A drone weighs its granules by standing the hopper on four load cells. Each cell needs a seat that fits the hopper's recess, so that the hopper is lifted in and out freely and touches nothing but the cells' live ends.

Datum: the middle of the cell's button face; x points outboard.
- Button: 15 mm across, M4 thread, 9 mm deep.
- Cell head: 3 mm below the button's face, x from −9 to 16, 38 mm wide. It must stay free.
- Hopper recess, in blown HDPE: 50 mm wide, roof at 5 mm, end wall at x = −15, open outboard. Its roof corners are rounded by 6 mm.
- The hopper may shift by no more than 1 mm against a seat's side.
- Load: up to 90 N in the hover, 270 N in a hard landing.
- Fertilizer dust, hosing. 80,000 a year.

HDPE creeps under a 15 mm button, so the seat has to spread the load and also locate the hopper. An injection-moulded cap in PA6-GF30 does both.

It is 48.8 mm wide and starts at x = −14.4, which leaves 0.6 mm to each side of the recess and to its end wall: loose enough to drop in, tight enough for the scale. The flat of the roof is about 700 mm², so 270 N presses with 0.4 MPa. Edges rounded by 6 mm follow the recess and lead the hopper on.

A skirt makes the cap 12 mm deep, so the hopper's side loads meet a tall face. Inside, it clears the cell's head by 1.2 mm or more at the sides, and by about 0.9 mm at the two outboard corners. The roof is 2.6 mm and the skirt 2.2 mm thick.

A 15 mm boss stands on the button. The M4 screw's head is sunk below the roof, where the hopper can't touch it.

The part in CadQuery (millimetres):

```python
"""Hopper saddle. On a load cell's button: it spreads the load and fills the hopper's recess, so that the hopper is located by the cells' live ends alone.

z runs from the top of the roof, 5 mm above the button's face; x and y run from the button's middle."""

import math
import cadquery as cq

CLEAR = {3: 3.4, 4: 4.5, 5: 5.5, 6: 6.6}  # ISO 273 medium
BEAM_X = 142
BEAM_W = 18
RECESS_W, RECESS_X, SADDLE_PLAY, SADDLE_DEPTH, SADDLE_BOSS, SADDLE_WELL = 50, BEAM_X - 6, 0.6, 12, 5, 2.6  # the hopper's seats


def span(x0, x1, y0, y1, z, radius):
    """A workplane at z with a rounded rectangle on it."""
    sketch = cq.Sketch().rect(x1 - x0, y1 - y0).vertices().fillet(radius)
    return cq.Workplane("XY", origin=((x0 + x1) / 2, (y0 + y1) / 2, z)).placeSketch(sketch)


def post(d, z0, z1, draft):
    """A round boss or cored hole, d across at z0; it narrows by the draft on the way to z1."""
    h = abs(z1 - z0)
    tip = d / 2 - h * math.tan(math.radians(draft))
    return cq.Workplane(obj=cq.Solid.makeCone(d / 2, tip, h, cq.Vector(0, 0, z0), cq.Vector(0, 0, z1 - z0)))


half, back = RECESS_W / 2 - SADDLE_PLAY, RECESS_X + SADDLE_PLAY - BEAM_X - BEAM_W / 2


def shell(wall, top):
    """The saddle's outside, or its hollow a wall further in."""
    return (
        span(back + wall, 19.5 - wall, wall - half, half - wall, -SADDLE_DEPTH, 7 - wall)
        .extrude(SADDLE_DEPTH + top, taper=1)
        .faces(">Z")
        .edges()
        .fillet(6 - wall)
    )


saddle = (
    shell(0, 0)
    .cut(shell(2.2, -SADDLE_WELL))
    .union(post(15, -SADDLE_BOSS, -1, -2))
    .cut(post(8.6, -SADDLE_WELL, 0, -3))
    .cut(post(CLEAR[4], -SADDLE_WELL, -SADDLE_BOSS, -1))
)

result = saddle
```
